Two shelves slide in a stainless vacuum chamber, each on a pair of rails. We need the rail: four per oven, 1,600 a year.

The chamber is 305 mm wide inside, with flat 3 mm walls. A shelf is 301 mm wide and 420 mm long, and its rear edge touches the chamber's back when home. Shelf undersides are 57.5 and 177.5 mm above the chamber floor. A gas port of 12.2 mm opens in each side wall, 420 mm from the back and 152.5 mm above the floor; keep it clear.

A loaded shelf weighs 11 kg. Drawn out, it tips on the rails' front ends until guards above it hold its rear, and that puts up to 85 N on the end of a rail. For this the front end must lie 400 mm from the back.

The rail works at about 200 °C in vacuum, meets solvent vapour and is wiped with alcohol. It also helps to carry heat from wall to shelf. It must not trap gas.

An angle is the simplest ledge: one leg on the wall, one under the shelf. I fold it from 2 mm 304, laser cut with a single bend. The same metal as the chamber welds to it and grows with it. At this quantity one part for all four places also saves a left and a right version.

The ledge reaches 25 mm from the wall. The shelf has 2 mm play a side, so about 19 mm of its flat floor rests on the rail, for support and for heat.

The worst load is 85 N at the front end. If 40 mm of the ledge shares it, the bend sees 85 × 23 / (40 × 2² / 6) = 73 MPa, below the hot yield of about 120 MPa.

The other leg hangs down 20 mm and takes stitch welds, with gaps that let gas out from behind. The rail is 380 mm long and ends 14 mm short of the port. Carried on to the front, the upper pair would cover the port's edge.

The part in build123d (millimetres):

```python
"""Shelf rail. X runs along the wall from the rail's middle, 210 mm from the chamber's back; Y = 0 is the wall's face, Z = 0 the shelf's underside."""

from build123d import *

SHEET = 2
FLANGE = 20
RAIL_L = 380
plane = Plane.YZ
points = [(SHEET / 2, -FLANGE), (SHEET / 2, -SHEET / 2), (25, -SHEET / 2)]
t = SHEET
length = RAIL_L

here, *corners = map(Vector, points)
with BuildPart() as strip:
    with BuildSketch(plane):
        with BuildLine():
            for corner, onward in zip(corners, corners[1:]):
                start, end = (corner + (p - corner).normalized() * 1.5 * t for p in (here, onward))
                TangentArc(start, end, tangent=Line(here, start) % 1)
                here = end
            Line(here, corners[-1])
        trace(line_width=t)
    extrude(amount=length / 2, both=True)

result = strip.part
```
